- Job: close the open end of an overhead track rail, so that dirt stays out and nothing in its slots can slide out.
- Rail, measured from the middle of its underside: 120 mm high and 60 mm wide. The underside is 38 mm wide and widens by straight bevels to 60 mm at a height of 12 mm. The two top corners are bevelled by 2 mm at 45°.
- Inside the rail, flush with its end, sits a stop block with two M6 threads, 15 mm deep, at 15 mm to either side and 58 mm up.
- The stop block takes the impact of the trolleys; this part doesn't.
- No edge may stand more than 0.5 mm outside the rail, where a hose runs and fitters reach.
- Dry indoor hall.
- 240 a year.

This is a cover with no working load, so flat sheet is enough: 3 mm S235, laser-cut and zinc-plated. There is nothing to bend.

The outline repeats the rail's outer shape, the lower bevels included. It therefore closes the running slot below, the slot on top and the hollow between them with one piece. The two top corners get a 3 mm radius, so that no sharp point is left to cut a hand or a hose. There the plate stands 0.2 mm outside the rail's 2 mm bevels, where a square corner would stand out 1.4 mm.

Two 6.6 mm holes at ±15 mm and 58 mm up meet the block's threads. An M6 × 16 screw then has 13 mm in the block and doesn't reach the end of its 15 mm thread. Because the plate overlaps the rail's end, it also keeps the block from being pushed further in.

The shape is symmetrical, so it fits either way round and at every rail end.

The part in build123d (millimetres):

```python
"""End plate."""

import math
from build123d import *

RAIL_W = 60
RAIL_H = 120
RAIL_FOOT = 38
RAIL_BEVEL = 12
END_PLATE_T = 3
END_SCREW_Y = 15
END_SCREW_Z = 58
CLEAR = {4: 4.5, 5: 5.5, 6: 6.6, 8: 9, 10: 11, 12: 13.5, 16: 17.5, 20: 22}
DRILL_POINT = 118
X = Vector(1, 0, 0)
DOWN = (Align.CENTER, Align.CENTER, Align.MAX)


def outline(points):
    """A sketch through corners (u, v), or (u, v, radius) where one is rounded."""
    ends, edges = [], []
    for before, corner, after in zip([points[-1], *points], points, [*points[1:], points[0]]):
        p = Vector(*corner[:2])
        a, b = (Vector(*before[:2]) - p).normalized(), (Vector(*after[:2]) - p).normalized()
        radius, half = (corner[2] if len(corner) > 2 else 0), math.radians(a.get_angle(b)) / 2
        ends.append((p + a * radius / math.tan(half), p + b * radius / math.tan(half)))
        if radius:
            edges.append(Edge.make_three_point_arc(ends[-1][0], p + (a + b).normalized() * (radius / math.sin(half) - radius), ends[-1][1]))
    edges += [Edge.make_line(a[1], b[0]) for a, b in zip(ends, [*ends[1:], ends[0]]) if (a[1] - b[0]).length > 1e-6]
    return Face(Wire.combine(edges)[0])


def mirrored(half):
    """The corners of a shape that is symmetric about u = 0, from those of its right half."""
    return [*half, *[(-u, *rest) for u, *rest in reversed(half) if u]]


def along_x(sketch, x0, x1, mode=Mode.ADD):
    """Extrudes a sketch in (y, z) from x0 to x1."""
    extrude(Plane.YZ.offset(x0) * sketch, x1 - x0, dir=X, mode=mode)


def aim(point, way):
    """A place at a point, with -z along way."""
    return Plane(point, z_dir=-Vector(way)).location


def stub(points, way, d, length, mode=Mode.ADD):
    with Locations(*[aim(p, way) for p in points]):
        Cylinder(d / 2, length, align=DOWN, mode=mode)


def drill(points, way, d, depth, blind=False):
    stub(points, way, d, depth, Mode.SUBTRACT)
    if blind:
        with Locations(*[aim(Vector(p) + way * depth, way) for p in points]):
            Cone(0, d / 2, d / 2 / math.tan(math.radians(DRILL_POINT / 2)), align=DOWN, mode=Mode.SUBTRACT)


def at_x(x, points):
    return [(x, u, v) for u, v in points]


END_SCREWS = [(-END_SCREW_Y, END_SCREW_Z), (END_SCREW_Y, END_SCREW_Z)]

with BuildPart() as plate:
    along_x(outline(mirrored([(RAIL_FOOT / 2, 0), (RAIL_W / 2, RAIL_BEVEL), (RAIL_W / 2, RAIL_H, 3)])), 0, END_PLATE_T)
    drill(at_x(0, END_SCREWS), X, CLEAR[6], END_PLATE_T)

result = plate.part
```
